Five switchgear units, 1.2 kg together, need a place beside a robot's lift, where a hand reaches them from the side, under the turning disc, once the hood is off.

Measure from the lift axis and the top of the lift's base plate, which ends at x 150. Along that edge it offers M5 threads at x 143, y ±35 and ±110. The units stand on M4 screws at:
- (177, 118) and (177, 184)
- (222, 84) and (222, 182)
- (222, 14) and (222, 66)
- (204, −9) and (204, −131)
- (179, −162) and (231, −162)

Nobody can hold a nut from below. Flanges on the base reach out to x 132, the heads of its M6 bolts to x 136, and a moving wheel guard begins at x 258. Tray lips stand across both ends at y ±196.5, up to 4 above the base's top. Floor joints give jolts; assume 10 g. Build rate: 300 a year.

All the units lie outboard of the base plate's edge, so this is a light cantilever. At 10 g they weigh about 115 N, some 48 mm beyond the edge, and the sheet's own overhang adds 27 N at 53 mm: 6,950 N mm in all. Only four screws hold this down, 7 mm behind the edge. About 22.5 mm of the 2.5 mm sheet works at each, a section modulus of 23.4 mm³, and the worst placed takes some two fifths of the moment. That gives 2,780/23.4 = 119 MPa. Aluminium 5052-H32 yields at about 160, so it holds; it bends without cracking and needs no finish indoors.

The sheet runs from x 137, 5 clear of the flanges on the base and 1 clear of the bolt heads, to 245, 13 short of the wheel guard. Its length is set by the outermost unit screw at y 184, where a self-clinching M4 nut needs about 7 from its centre to the edge. A sheet 380 long would leave only 6; at 384 it leaves 8, and stays 4.5 short of the tray lips. A 15 mm lip bent up along the outer edge stiffens it lengthwise.

Ten laser-cut 5.4 mm holes take self-clinching M4 nuts from below, so every unit is fitted and changed with no hand below the sheet. Four 5.5 mm holes hold the shelf to the base.

CAD program (CadQuery, mm):

```python
"""Power shelf. Carries the switchgear beside the lift, open to the hand once the hood is off."""

import math
import cadquery as cq

SHEET = 2.5
CLEAR = {3: 3.4, 4: 4.5, 5: 5.5, 6: 6.6, 8: 9}
CLINCH = {4: (5.4, 7.9, 2), 5: (6.4, 8.7, 2), 6: (8.7, 11, 4)}  # self-clinching nuts: hole, body and its height
SHELF_X, SHELF_L, SHELF_LIP, SHELF_SCREWS = (137, 245), 384, 15, [(143, y) for y in (-110, -35, 35, 110)]  # its end is 8 from the last clinch nut
UNITS = {
    "Servo driver": (136, 30, 100, (-52, -20, 12, 44, 60)),
    "Safety relay": (90, 24, 100, (-35, -21, -7, 7, 21, 35)),
    "Radio": (66, 50, 26, (0,)),
    "Computer": (100, 76, 32, (-36, -12, 12, 36)),
    "Converter": (110, 70, 40, (-40, 0, 20, 40)),
    "Contactor": (54, 50, 44, (-18, 0, 18)),
    "Fuse holder": (80, 30, 35, (-28, 28)),
    "Distribution block": (86, 36, 40, (-35, -21, -7, 7, 21, 35)),
    "Charge diode": (40, 30, 35, (-13, 0, 13)),
    "Battery guard": (40, 36, 25, (-13, 0, 13)),
    "Hood socket": (74, 20, 14, (-27, -9, 9, 27)),
}
ON_SHELF = {"Converter": [(204, -70, 90)], "Contactor": [(177, 151, 90)], "Distribution block": [(222, 133, 90)], "Charge diode": [(222, 40, 90)], "Battery guard": [(205, -162, 0)]}
FOOT_L = 12


def circle_of(pcd, count, start=0.0, centre=(0, 0)):
    turns = [math.radians(start + 360 * k / count) for k in range(count)]
    return [(centre[0] + pcd / 2 * math.cos(t), centre[1] + pcd / 2 * math.sin(t)) for t in turns]


def feet(name, x=0, y=0, turn=0):
    return circle_of(UNITS[name][0] + FOOT_L, 2, turn, (x, y))


SHELF_FEET = [p for name, spots in ON_SHELF.items() for spot in spots for p in feet(name, *spot)]


def holes(points, d):
    """Cutters for plain holes through the flat of the shelf."""
    return cq.Workplane("XY").pushPoints(points).circle(d / 2).extrude(SHEET)


inner, outer = SHELF_X

# Section of the bent sheet; the inside radius is one thickness
shelf = (
    cq.Workplane("XZ")
    .moveTo(inner, 0)
    .lineTo(outer - 2 * SHEET, 0)
    .tangentArcPoint((2 * SHEET, 2 * SHEET))
    .lineTo(outer, SHELF_LIP)
    .lineTo(outer - SHEET, SHELF_LIP)
    .lineTo(outer - SHEET, 2 * SHEET)
    .tangentArcPoint((-SHEET, -SHEET))
    .lineTo(inner, SHEET)
    .close()
    .extrude(SHELF_L / 2, both=True)
)
shelf = shelf.cut(holes(SHELF_SCREWS, CLEAR[5]))
shelf = shelf.cut(holes(SHELF_FEET, CLINCH[4][0]))

result = shelf
```
